A book-like cassette clamps a gel stack upright in warm, salty buffer. Design the leaf that carries the stack.

Axes: x across, y up from the deck, z outward from the closing plane.
- Deck: slot 122 x 17 mm, with central notches 5 mm wide reaching z = 15; the handle rests on it.
- Hinge: 4 mm pin, knurl 4.2, at y = -130, z = 0; six of eleven knuckles, 10 mm pitch.
- Lattice: glass-filled PP, 101 x 91 x 3, centre y = -76, inner face z = 3.1.
- Stack: 90 x 80 mm.
- Opposite leaf: window 96 x 86, lattice at z = -3.1, ribs 1.6 x 95 x 1 at x = ±55.
- Magnets: 10 x 3 at (0, 7.5) under a 12.5 mm button; 10 x 4 at (±42, -20) under 15 x 15 x 0.5 covers.
- Chamber: a rear rib, 8.6 mm from the plane at x = 0, must stop a reversed cassette.

Sponges push with up to 43 N. 4,000 a year.

This leaf locates the stack, stays straight against the sponges and slides in one way round. I mould it from 30% glass-filled PP, which stands the buffer and bonds to the lattice when moulded onto its rim.

The plate is 4 mm thick between rails 8 mm deep. The rails resist bending and leave 0.5 mm to the slot's face, so the slot keeps the cassette shut. A groove splits each rail into two ribs of about 2.8 mm, which avoids a thick section.

The 92 x 82 mm window leaves 1 mm at each side of the stack. A fence round it, 1.5 mm thick and 2.9 mm high, holds the layers while the cassette closes, and stops 0.2 mm short of the opposite lattice.

A key 2.6 mm wide reaches z = 10. It passes the deck's notch, but meets the chamber's rib if the cassette is reversed.

The handle is 138 mm wide, so about 7 mm rests on the deck at each end, beyond the slot's lead-in. It is hollow, with 2.5 mm walls and a finger scoop. Bores of 4 mm let the knurl bite.

The part in CadQuery (millimetres):

```python
"""Anode frame."""

import cadquery as cq
import math

DRAFT = 1
FRAME_W = 120
FRAME_T = 4
HINGE_Y = -130
KNUCKLES = range(-5, 6)
KNUCKLE_D = 8
KNUCKLE_L = 10
PIN_L = len(KNUCKLES) * KNUCKLE_L
TIGHT_BORE = 4
HEEL = 4.4
GUIDE_X = 55
RAIL_T, RAIL_RIB, RAIL_RAMP, FENCE_T, FENCE_H = 8, 2.8, 10, 1.5, 2.9
HANDLE_W, HANDLE_TOP, HANDLE_H, HANDLE_T, HANDLE_WALL = 138, 90, 23.5, 10, 2.5
SCOOP_R, SCOOP_H, SCOOP_Z, BUTTON_D, BUTTON_Y, BUTTON_Z = 52, 15.5, 5.5, 12.5, 7.5, 1.3
STACK_Y, STACK_ROOM = -76, (92, 82)  # for an 80 x 90 membrane
MESH = (101, 91, 3)
MESH_Z = 3.1
MAGNET_D = 10
SIDE_MAGNET_H = 4
SIDE_MAGNETS = [(-42, -20), (42, -20)]
COVER = (15, 15, 0.5)


def lean(height, angle=DRAFT):
    """How far a drafted wall moves sideways over its height."""
    return height * math.tan(math.radians(angle))


def pad(width, height, radius, at=(0, 0)):
    return cq.Sketch().push([at]).rect(width, height).reset().vertices().fillet(radius)


def groove(x0, x1, z0, z1):
    """A long bar in Y that widens with z by the draft."""
    d = lean(z1 - z0)
    return (
        cq.Workplane("XZ")
        .polyline([(x0, z0), (x1, z0), (x1 + d, z1), (x0 - d, z1)])
        .close()
        .extrude(-HINGE_Y, both=True)
    )


def cone(at, z0, z1, radius, angle):
    """A round boss or hole that widens with z."""
    return (
        cq.Workplane("XY", origin=(*at, z0))
        .circle(radius)
        .workplane(offset=z1 - z0)
        .circle(radius + lean(z1 - z0, angle))
        .loft()
    )


def handle(inset):
    """Half of the arched handle with its finger scoop."""
    slope = math.atan2(HANDLE_H - 2, (HANDLE_W - HANDLE_TOP) / 2)
    side = HANDLE_W / 2 - inset
    shoulder = 2 - inset * math.tan((math.pi / 2 - slope) / 2)
    top = HANDLE_TOP / 2 - inset * math.tan(slope / 2)
    corners = [
        (-side, inset - 10),
        (side, inset - 10),
        (side, shoulder),
        (top, HANDLE_H - inset),
        (-top, HANDLE_H - inset),
        (-side, shoulder),
    ]
    arch = (
        cq.Sketch()
        .face(cq.Wire.makePolygon([cq.Vector(*c) for c in corners], close=True))
        .vertices(">>Y[1]")
        .fillet(8 - inset)
        .reset()
        .vertices(">Y")
        .fillet(10 - inset)
    )
    below = (
        cq.Workplane("YZ")
        .polyline([(-20, 0), (inset, 0), (inset + lean(HANDLE_T, 0.5), HANDLE_T), (-20, HANDLE_T)])
        .close()
        .extrude(80, both=True)
    )
    return (
        cq.Workplane("XY")
        .placeSketch(arch)
        .extrude(HANDLE_T - inset, taper=DRAFT)
        .faces(">Z")
        .edges("not <Y")
        .fillet(5 - inset)
        .cut(below)
        .cut(cone((0, SCOOP_H - SCOOP_R), SCOOP_Z - inset, HANDLE_T, SCOOP_R + inset, 12))
    )


def leaf_plate():
    """A plate between two grooved rails, which keep it straight against the sponges and lead it into the slot"""
    heel, inner, outer = HINGE_Y + HEEL, MESH[0] / 2 + 0.5, FRAME_W / 2
    plate = (
        cq.Sketch()
        .push([(0, (heel + 1) / 2)])
        .rect(FRAME_W, 1 - heel)
        .reset()
        .vertices("<Y")
        .fillet(4)
    )
    ramp = (
        cq.Workplane("YZ")
        .polyline([(heel, FRAME_T), (heel + RAIL_RAMP, RAIL_T), (heel, RAIL_T)])
        .close()
        .extrude(outer, both=True)
    )
    return (
        cq.Workplane("XY")
        .placeSketch(plate)
        .extrude(RAIL_T, taper=0.5)
        .cut(groove(-inner, inner, FRAME_T, RAIL_T))
        .cut(groove(inner + RAIL_RIB, outer - RAIL_RIB, FRAME_T - 0.5, RAIL_T))
        .cut(groove(RAIL_RIB - outer, -inner - RAIL_RIB, FRAME_T - 0.5, RAIL_T))
        .cut(ramp)
    )


def window(margin, y=STACK_Y):
    return pad(STACK_ROOM[0] + 2 * margin, STACK_ROOM[1] + 2 * margin, 1 + margin, (0, y))


def knuckle(x0, x1):
    r = KNUCKLE_D / 2
    return (
        cq.Workplane("YZ", origin=(x0, HINGE_Y, 0))
        .moveTo(0, r)
        .lineTo(HEEL + 1, r)
        .lineTo(HEEL + 1, 0)
        .lineTo(r, 0)
        .threePointArc((-r * math.sqrt(0.5), -r * math.sqrt(0.5)), (0, r))
        .close()
        .extrude(x1 - x0)
    )


def frame(knuckles, bore, lips, margin):
    """One leaf of the cassette. It swings well past flat, so that a hand on the open cassette doesn't load the knuckles."""
    hollow = handle(HANDLE_WALL).cut(cone((0, BUTTON_Y), 0, HANDLE_T, BUTTON_D / 2 + 2, DRAFT))
    for x in range(-48, 49, 16):
        hollow = hollow.cut(groove(x - 0.65, x + 0.65, 0, HANDLE_T))
    body = handle(0).cut(hollow).union(leaf_plate())

    body = body.union(
        cq.Workplane("XY", origin=(0, 0, FRAME_T))
        .pushPoints(SIDE_MAGNETS)
        .circle((MAGNET_D + 5) / 2)
        .extrude(SIDE_MAGNET_H + 2 - FRAME_T, taper=30)
    )

    for k in knuckles:
        body = body.union(knuckle((k - 0.5) * KNUCKLE_L + 0.15, (k + 0.5) * KNUCKLE_L - 0.15))
    body = body.cut(
        cq.Workplane("YZ", origin=(0, HINGE_Y, 0)).circle(bore / 2).extrude(PIN_L / 2, both=True)
    )

    body = body.cut(cq.Workplane("XY").placeSketch(window(margin)).extrude(FRAME_T, taper=DRAFT))
    body = body.cut(  # the leaf is moulded onto the rim of its mesh
        cq.Workplane("XY", origin=(0, STACK_Y, MESH_Z))
        .placeSketch(pad(*MESH[:2], 2))
        .extrude(MESH[2], taper=DRAFT)
    )

    body = body.cut(
        cq.Workplane("XY")
        .pushPoints(SIDE_MAGNETS)
        .circle((MAGNET_D + 0.2) / 2)
        .extrude(COVER[2] + SIDE_MAGNET_H + 0.1)
    )
    body = body.cut(
        cq.Workplane("XY")
        .placeSketch(*[pad(COVER[0] + 0.3, COVER[1] + 0.3, 3, at) for at in SIDE_MAGNETS])
        .extrude(COVER[2])
    )
    body = body.cut(
        cq.Workplane("XY", origin=(0, BUTTON_Y, BUTTON_Z))
        .circle(BUTTON_D / 2)
        .extrude(HANDLE_T - BUTTON_Z)
    )

    for x0, x1 in lips:  # thumb lips lap over the other leaf
        lip = [(-1, 0), (0.5, 0), (0.6, -3), (1.7, -3), (1.8, 0), (1.5, 3), (-1, 4.5)]
        body = body.union(
            cq.Workplane("YZ", origin=(x0, HANDLE_H, 0)).polyline(lip).close().extrude(x1 - x0)
        )
    return body


# a fence keeps membrane, gel and top sponge in place
tip = cq.Location(cq.Vector(0, 0, -FENCE_H))
fence = (
    cq.Workplane("XY")
    .placeSketch(window(FENCE_T), window(FENCE_T - lean(FENCE_H)).moved(tip))
    .loft()
    .cut(cq.Workplane("XY").placeSketch(window(0), window(lean(FENCE_H)).moved(tip)).loft())
)

# key against putting it in reversed
key = (
    cq.Workplane("XY", origin=(0, 0, FRAME_T))
    .placeSketch(pad(2.6, 29.8, 0.6, (0, -14.1)))
    .extrude(HANDLE_T - FRAME_T, taper=DRAFT)
)

guides = (
    cq.Workplane("XY")
    .placeSketch(*[pad(2.2, 96, 1, (s * GUIDE_X, STACK_Y)) for s in (-1, 1)])
    .extrude(1.3)
)

result = frame(KNUCKLES[::2], TIGHT_BORE, [(-22, 22)], 0).union(fence).union(key).cut(guides)
```
